Please design the shaft that joins a toy's output gear to its road wheel. Distances run outward from the toy's mid-plane.

- Inner bearing: 2.1 mm bore, out to 1.7 mm. The opposite wheel's shaft begins just past the mid-plane, and the two must not touch.
- Output gear: 1.94 mm bore, hub ending at 6 mm. It can slide 0.1 mm inward, and the shaft with it, before it stops on the inner bearing.
- Main bearing: 3.1 mm bore, 6.15 to 13.5 mm.
- Wheel: 1.97 mm bore, 13.75 to 18.75 mm.
- Eccentric: 1.94 mm bore, from 18.75 to about 22 mm.

Gear, wheel and eccentric are plastic and must turn with the shaft, gear and wheel at up to 60 mN m. They are pushed on by simple presses that can't measure depth. Running speed is 320 rpm. 200,000 a year.

Since the presses can't measure depth, the shaft has to set it. A 3 mm journal runs from 6 to 13.75 mm between two 2 mm ends. The gear stops on one shoulder and the wheel on the other; the eccentric then stops on the wheel. The journal also turns in the main bearing with 0.1 mm of play.

The shaft starts 0.3 mm from the mid-plane, so two of them leave 0.6 mm between their tips, and it is 21.8 mm long overall. When both shafts slide 0.1 mm inward with their gears, 0.4 mm is left. With a start at 0.1 mm the gap would be only 0.2 mm, the same slide would use up all of it, and the tips would touch.

At this volume I cold head it: 3 mm wire is cut and both ends are extruded down, with no metal cut away as in turning. The ends are knurled where the plastic parts sit, because a smooth press fit in plastic relaxes. Nickel keeps off rust.

The 2 mm section sees 16 × 60 / (π × 2³) = 38 MPa in shear at stall, which soft C10C steel bears easily.

The part in build123d (millimetres):

```python
"""Half axle. Its knurls, under the output gear and under wheel and eccentric, are not drawn; its inner tip runs in the inner bearing."""

import math
from build123d import *

DRAFT = 0.6
ROUND_DRAFT = 1
AXLE_D = 2
AXLE_FROM = 0.3  # keeps the two shafts' tips apart when both slide 0.1 inward
AXLE_LENGTH = 21.8
AXLE_CHAMFER = 0.2
JOURNAL_D = 3  # output gear and wheel are pressed against its two shoulders
TRACK = 32.5
WHEEL_WIDTH = 5
OUTPUT_HUB = (4.8, 6)
SLOPE, ROUND_SLOPE = (math.tan(math.radians(angle)) for angle in (DRAFT, ROUND_DRAFT))


def taper_pin(at, d, z0, z1, d1=None):
    """An upright round pin or hole from z0 to z1; it narrows toward z1 by the draft, or to d1."""
    length = abs(z1 - z0)
    end = d1 / 2 if d1 else d / 2 - length * ROUND_SLOPE
    plane = Plane((*at, z0), x_dir=(0.8, 0.6, 0), z_dir=(0, 0, z1 - z0))
    return Solid.make_cylinder(d / 2, length, plane) if end == d / 2 else Solid.make_cone(d / 2, end, length, plane)


def bore(at, d, z0, z1):
    return taper_pin(at, d, z0, z1, d)


JOURNAL = (OUTPUT_HUB[1], (TRACK - WHEEL_WIDTH) / 2)


def steel_pin(d, start, length, edge):
    with BuildPart() as pin:
        with Locations((0, 0, start)):
            Cylinder(d / 2, length, align=(Align.CENTER, Align.CENTER, Align.MIN))
        chamfer(pin.edges().filter_by(GeomType.CIRCLE), edge)
    return pin.part


with BuildPart() as axle:
    add([steel_pin(AXLE_D, AXLE_FROM, AXLE_LENGTH, AXLE_CHAMFER), bore((0, 0), JOURNAL_D, *JOURNAL)])

result = axle.part
```
